We need the spine of a small linear axis. It lies on a machine table, carries a guide rail on top and holds an upright plate at each end.

Measure from the first plate's inner face; the second plate's is at 485 mm. Each plate has a socket 3 mm deep, 41 mm wide, with its roof 20 mm above the table. The base must fill both sockets lengthwise and touch their roofs. Two M6 x 20 screws per plate enter 16 mm, at 10 mm either side of centre and 10 mm above the table, tightened to 10 kN each.

The rail is 15 mm wide and central. Its eight M4 screws start at 32.5 mm, 60 mm apart, and enter 6.3 mm.

Users bolt the base down from below, wherever suits them, with M5 screws. A jam puts 1,330 N on a plate, 85 mm above the table. Indoor use, 500 a year.

Fixing points anywhere along the length call for slots, and a stocked 20 x 40 slot 6 extrusion in 6063-T6 already has them. Milling slots into solid bar would cost far more.

The profile is sawn and its ends milled square to 491 mm: 485 plus 3 mm into each socket. Its 20 mm height reaches the socket roofs.

The two 5 mm core holes lie 20 mm apart and are the right size to tap M6. Their first 4 mm are opened to 6.6 mm. Each plate screw then stretches over a longer free length and keeps its tension better, and 12 mm of thread still holds it.

The rail's M4 holes go through the 7 mm wall above the central void, so 6.3 mm of screw is fully in thread and chips fall clear. Clear anodising protects the surface indoors.

The model, in CadQuery:

```python
"""Base. Along x through the middle of its section; x = 0 on the first plate's inner face."""

import cadquery as cq

SPAN = 485
M4 = 4
M6 = 6
CLEAR = {2.5: 2.7, 3: 3.2, 4: 4.5, 5: 5.5, 6: 6.6}
BASE_W, BASE_H, BASE_R = 40, 20, 2
SLOT_PITCH, SLOT_W, SLOT_LIP, SLOT_ROOM, SLOT_SIDE, SLOT_DEPTH, SLOT_FLOOR, SLOT_R = 20, 6.2, 1.5, 11, 3.3, 5.5, 6.6, 0.4
CORE_D, CORE_THREAD = 5, 19
CORE_RELIEF = 4  # drilled clear ahead of the thread, so that the plate screws stretch over 8 mm
VOID_W, VOID_H, VOID_R = 9, 6, 2  # leaves a thick wall for the rail screws
SOCKET_DEPTH = 3
BASE_L = SPAN + 2 * SOCKET_DEPTH
CORES = [(-SLOT_PITCH / 2, 0), (SLOT_PITCH / 2, 0)]
RAIL_L = 490
RAIL_PITCH = 60
RAIL_END = 35
RAIL_X = (SPAN - RAIL_L) / 2
RAIL_HOLES = [(RAIL_X + x, 0) for x in range(RAIL_END, RAIL_L, RAIL_PITCH)]


def base_section():
    flank = [(SLOT_W / 2, 1), (SLOT_W / 2, -SLOT_LIP), (SLOT_ROOM / 2, -SLOT_LIP), (SLOT_ROOM / 2, -SLOT_SIDE), (SLOT_FLOOR / 2, -SLOT_DEPTH)]
    slot = [(-x, y) for x, y in flank] + flank[::-1]
    mouths = [cq.Location((x, side * BASE_H / 2, 0), (0, 0, 1), 90 - 90 * side) for x, _ in CORES for side in (1, -1)]
    mouths += [cq.Location((side * BASE_W / 2, 0, 0), (0, 0, 1), -90 * side) for side in (1, -1)]
    corners = "((<X or >X) and (<Y or >Y))"
    return (
        cq.Sketch()
        .rect(BASE_W, BASE_H)
        .push(mouths)
        .polygon(slot + slot[:1], mode="s")
        .reset()
        .vertices("not " + corners)
        .fillet(SLOT_R)
        .reset()
        .vertices(corners)
        .fillet(BASE_R)
        .reset()
        .push(CORES)
        .circle(CORE_D / 2, mode="s")
        .reset()
    )


def core_holes(x, diameter, depth):
    return cq.Workplane("YZ", origin=(x, 0, 0)).pushPoints(CORES).circle(diameter / 2).extrude(depth)


start = cq.Workplane("YZ", origin=(-SOCKET_DEPTH, 0, 0))
void = cq.Sketch().rect(VOID_W, VOID_H).vertices().fillet(VOID_R).reset()
base = start.placeSketch(base_section()).extrude(BASE_L)
base = base.cut(start.placeSketch(void).extrude(BASE_L))

# M6 for the end plates
for x in (-SOCKET_DEPTH, SPAN + SOCKET_DEPTH - CORE_THREAD):
    base = base.cut(core_holes(x, M6, CORE_THREAD))
for x in (-SOCKET_DEPTH, SPAN + SOCKET_DEPTH - CORE_RELIEF):
    base = base.cut(core_holes(x, CLEAR[M6], CORE_RELIEF))

# M4 for the HGR15 rail
base = base.cut(cq.Workplane("XY").pushPoints(RAIL_HOLES).circle(M4 / 2).extrude(BASE_H / 2))

result = base
```
